On an unmanned aircraft the lid over the parachute must stay down in flight, swing up about its rear edge when released, and come away completely once it stands upright. The body carries a fixed knuckle, the underside of a 15 mm cylinder, 14.5 mm wide between two collars. Its axis is the datum and lies level with the lid's rear edge. The lid's inner face is 1.3 mm below the axis there and 0.3 mm below it 28 mm further forward. Design the lid's half of this joint. Gasket and suction lift the lid's rear end with about 10 N, in rain and sun. At 90 degrees the lid must leave straight upward without catching. 300 a year are needed.

A closed eye would hold the lid for ever, so I use an open hook. With the lid shut, it reaches from the front of the knuckle down and underneath, and stops the rear edge from rising. After a turn of 90 degrees the same hook lies over the knuckle's top and front, and nothing holds it down.

The hook is bored 0.2 mm larger in radius than the knuckle, is 2.8 mm thick and 14 mm wide, and ends 1 mm past the axis. With 10 N at a lever of about 9 mm, its side sees 90/(14 × 2.8²/6) = 5 MPa, which PA12 bears easily.

Ahead of it a pad some 20 mm long is bonded under the lid. Its top follows the lid's inner face, so it is only about 1.5 to 2 mm thick, and the lid that it is bonded to stiffens it. That fitted face and the hook come out of one print, with no mould to pay for.

CAD program (FreeCAD, mm):

```python
"""Hatch hinge. An open hook under the lid's rear edge, round the rim's knuckle. It lets go when the air has blown the lid upright, and the lid leaves with the pilot chute, to which it is tied.

Drawn in its place in the aircraft: the knuckle's axis runs along x at y = 353.4, z = 314.4, with its middle at x = 0; forward is -y, and up is +z."""

import math
import FreeCAD as App
import Part
from FreeCAD import Vector

X = Vector(1, 0, 0)
SKIN = 1.2
BODY_ROWS = [  # y, top, half width
    (160, 318, 108.5), (260, 317, 104), (360, 314, 93), (470, 308, 77), (590, 294, 55)]
CHINE_Z = 262
CROWN_FLANK = (0.55, 0.96)  # the flank's outer corner, as shares of the half width and of the height over the chine
CHUTE_FRAME_Y = 360
RIM_LAP = 6
HATCH_GAP = 0.6
CHUTE_PIVOT = (CHUTE_FRAME_Y - RIM_LAP - HATCH_GAP, 314.4)
KNUCKLE_R = 7.5
KNUCKLE_HALF = 7


def smooth(rows, at):
    """The row at a place, on curves that pass through the given rows and never overshoot them."""
    def rate(i):
        return [(v - u) / (rows[i + 1][0] - rows[i][0]) for u, v in zip(rows[i], rows[i + 1])]

    def slope(i):
        return [2 * p * q / (p + q) if p * q > 0 else 0 for p, q in zip(rate(max(i - 1, 0)), rate(min(i, len(rows) - 2)))]

    k = max(0, min(len(rows) - 2, sum(r[0] <= at for r in rows) - 1))
    h = rows[k + 1][0] - rows[k][0]
    t = (at - rows[k][0]) / h
    return [(1 + 2 * t) * (1 - t) ** 2 * a + t * (1 - t) ** 2 * h * p + t * t * (3 - 2 * t) * b + t * t * (t - 1) * h * q
            for a, b, p, q in zip(rows[k], rows[k + 1], slope(k), slope(k + 1))][1:]


def hold_section(y):
    """The room under the crown's left flank, inside the skin and down to the chine."""
    steep = [SKIN * math.hypot(1, b - a) for a, b in zip(smooth(BODY_ROWS, y - 0.5), smooth(BODY_ROWS, y + 0.5))]
    top, half = [v - s for v, s in zip(smooth(BODY_ROWS, y), steep)]
    side = CROWN_FLANK[0] * half
    crown = Vector(0, y, top)
    corner = Vector(side, y, CHINE_Z + CROWN_FLANK[1] * (top - CHINE_Z))
    return Part.makePolygon([crown, corner, Vector(side, y, CHINE_Z), Vector(-1, y, CHINE_Z), crown - X, crown])


def hold():
    """The room in the left half over the hinge, which reaches 1 past the middle."""
    return Part.makeLoft([hold_section(y) for y in range(320, 361, 10)], True)


y, z = CHUTE_PIVOT
pivot = Vector(0, y, z)
arm = Part.makeBox(KNUCKLE_HALF, 28 - KNUCKLE_R, 7.5, Vector(0, y - 28, z - 2.5))
hook = Part.makeCylinder(KNUCKLE_R + 3, KNUCKLE_HALF, pivot, X)
bore = Part.makeCylinder(KNUCKLE_R + 0.2, KNUCKLE_HALF, pivot, X)
mouth = Part.makeBox(KNUCKLE_HALF, 11, 24, Vector(0, y + 1, z - 12))
half = arm.fuse(hook).cut(bore).cut(mouth).common(hold())

result = half.fuse(half.mirror(Vector(0, 0, 0), X)).removeSplitter()
Part.show(result)
```
